In the head of a spray gun, two air streams leave the body through single holes and must each be spread round a circle without mixing. This ring does that. It fills the 4 mm between a soft gasket on the body's 36 mm face and a metal plate ahead, and is clamped there. The nozzle's 12 mm shank passes through it.

Positions are from the gun's axis, with angles clockwise from the painter's right:
- atomising air: 5 mm hole at radius 13, 106°
- fan air: 5.5 mm hole at radius 13, 74°
- plate, atomising: six 1.6 mm holes evenly on radius 9
- plate, fan: 3 mm holes on radius 14 at 15, 65, 175, 225, 275 and 325°
- a 4 mm dowel at radius 13.8, 135°, which passes through to the plate and takes all torque

Air is at 2 bar at most. The fan jets beyond total 8.2 mm². Make 20,000 a year.

Two curved channels in a thin ring suit moulding, and 20,000 a year pays for the tool. Acetal is stiff and takes paint solvents; the soft gasket behind can follow its creep.

Both channels are open to the front and 2.8 mm deep, over a 1.2 mm floor. The inner one is a full circle, 3 mm wide. Air goes round it both ways, so it offers 2 x 3 x 2.8 = 16.8 mm² to holes that total 12.1 mm².

The outer channel is 3.4 mm wide and stops short of a full circle. The gap leaves solid material for the dowel and for the atomising air's port, which crosses to the inner channel as a 4.4 mm radial slot. Fan air enters at one end of the arc, and the section of 9.5 mm² still exceeds the 8.2 mm² of jets.

A land of 1.8 mm parts the channels. The dowel's hole is 4.2 mm, so the pin locates the ring without loading it.

The model, in FreeCAD:

```python
"""Diffuser. Its back, on the gasket, is at z = 0 and z points forward along the gun's axis.

x is the painter's right and y is down, so angles from x run clockwise as the painter sees them.
"""

from math import atan2, cos, degrees, hypot, radians, sin

import FreeCAD as App
import Part
from FreeCAD import Vector

BARREL_D = 36
AIRWAY_Y, AIRWAY_Z = 3.7, -12.5  # the body's air holes: distance to either side of the axis, and height from it; left: atomising air; right: fan air
INDEX_AT = Vector(13.8 * cos(radians(135)), 13.8 * sin(radians(135)), 0)
INDEX_HOLE = 4.2
DIFFUSER_T = 4
DIFFUSER_FLOOR = 1.2
HEAD_BORE = 12.1
INNER_R, OUTER_R = 9, 14  # circles of the atomising and the fan air


def polar(r, angle):
    return Vector(r * cos(radians(angle)), r * sin(radians(angle)), 0)


def arc_slot(z, start, end, width):
    """A round-ended slot along the fan air's circle, counter-clockwise seen from the front, from start to end, up from z."""
    inner, outer = OUTER_R - width / 2, OUTER_R + width / 2
    middle = (start + end) / 2
    start_tip = polar(OUTER_R, start) + polar(width / 2, start - 90)
    end_tip = polar(OUTER_R, end) + polar(width / 2, end + 90)
    arcs = [
        Part.Arc(polar(outer, start), polar(outer, middle), polar(outer, end)),
        Part.Arc(polar(outer, end), end_tip, polar(inner, end)),
        Part.Arc(polar(inner, end), polar(inner, middle), polar(inner, start)),
        Part.Arc(polar(inner, start), start_tip, polar(outer, start)),
    ]
    face = Part.Face(Part.Wire([arc.toShape() for arc in arcs]))
    return face.extrude(Vector(0, 0, DIFFUSER_T)).translated(Vector(0, 0, z))


def straight_slot(start, end, width, angle):
    """A round-ended slot along a radius at angle, its end centres at start and end from the axis, up from z = 0."""
    r = width / 2
    edges = [
        Part.LineSegment(Vector(start, -r, 0), Vector(end, -r, 0)),
        Part.Arc(Vector(end, -r, 0), Vector(end + r, 0, 0), Vector(end, r, 0)),
        Part.LineSegment(Vector(end, r, 0), Vector(start, r, 0)),
        Part.Arc(Vector(start, r, 0), Vector(start - r, 0, 0), Vector(start, -r, 0)),
    ]
    face = Part.Face(Part.Wire([edge.toShape() for edge in edges]))
    slot = face.extrude(Vector(0, 0, DIFFUSER_T))
    return slot.rotated(Vector(0, 0, 0), Vector(0, 0, 1), angle)


bottom = degrees(atan2(-AIRWAY_Z, AIRWAY_Y))
link = hypot(AIRWAY_Y, AIRWAY_Z)

body = Part.makeCone(BARREL_D / 2, (BARREL_D - 0.2) / 2, DIFFUSER_T)
body = body.cut(Part.makeCone((HEAD_BORE + 0.1) / 2, (HEAD_BORE + 0.2) / 2, DIFFUSER_T))

# one groove for each stream
floor = Vector(0, 0, DIFFUSER_FLOOR)
inner_groove = Part.makeCylinder(INNER_R + 1.5, DIFFUSER_T, floor).cut(
    Part.makeCylinder(INNER_R - 1.5, DIFFUSER_T, floor)
)
body = body.cut(inner_groove).cut(arc_slot(DIFFUSER_FLOOR, 157, bottom + 5 + 360, 3.4))

# ports from the body's two airways
inner_port = straight_slot(INNER_R + 1, link, 4.4, 180 - bottom)
body = body.cut(inner_port).cut(arc_slot(0, bottom - 9, bottom + 5, 3.4))

index_hole = Part.makeCylinder(INDEX_HOLE / 2, DIFFUSER_T, INDEX_AT)
result = body.cut(index_hole).removeSplitter()
Part.show(result)
```
